Keep grinding dust and splashes out of a robot's motor housing, where a cast hood screws down on a machined iron face. The hood's mouth is 130 by 142 mm with 11 mm corners. On the same centre, the iron face has a recess of 140 by 152 mm with 16 mm corners, 1 mm deep. Outside that recess hood and iron must touch metal to metal on three sides; on the fourth, a long one, the hood has no flange, and its 5 mm wall ends flush with the recess's edge. A fitter takes the hood off for service and puts it back with four M5 screws, so the seal has to close under little force. 120 a year.

Four small screws and a hood that must seat on metal call for a soft seal, so this is closed-cell EPDM foam, which also keeps water from soaking through. It is cut flat from 1.5 mm sheet. In the 1 mm recess it is squeezed by a third when the hood touches down, whatever the torque on the screws.

The inside follows the hood's mouth, 130 × 142 mm with 11 mm corners. The band is 4.75 mm wide, which makes the outside 139.5 × 151.5 mm and leaves 0.25 mm all round in the recess. The frame drops in without buckling, and no foam gets caught under the metal seat. The screws lie outside it, so it needs no holes.

The model, in FreeCAD:

```python
"""Hood gasket."""

import FreeCAD as App
import Part
from FreeCAD import Vector

GASKET_T = 1.5
GASKET_W = 5
HOOD_X0 = -182
HOOD_X1 = -42
HOOD_Y0 = -50
HOOD_Y1 = 102
HOOD_WALL = 5
HOOD_MOUTH = (HOOD_X1 - HOOD_X0 - 2 * HOOD_WALL, HOOD_Y1 - HOOD_Y0 - 2 * HOOD_WALL, 11)


def rounded_plate(length, width, r):
    """A plate centred on the origin, with its upright edges rounded."""
    plate = Part.makeBox(length, width, GASKET_T, Vector(-length / 2, -width / 2, 0))
    upright = [e for e in plate.Edges if abs(e.CenterOfMass.z - GASKET_T / 2) < 1e-4]
    return plate.makeFillet(r, upright)


def gasket_frame(length, width, r):
    """Lies round a window of these sizes, with 0.25 mm of play in its seat."""
    band = GASKET_W - 0.25
    outer = rounded_plate(length + 2 * band, width + 2 * band, r + band)
    return outer.cut(rounded_plate(length, width, r))


result = gasket_frame(*HOOD_MOUTH)
Part.show(result)
```
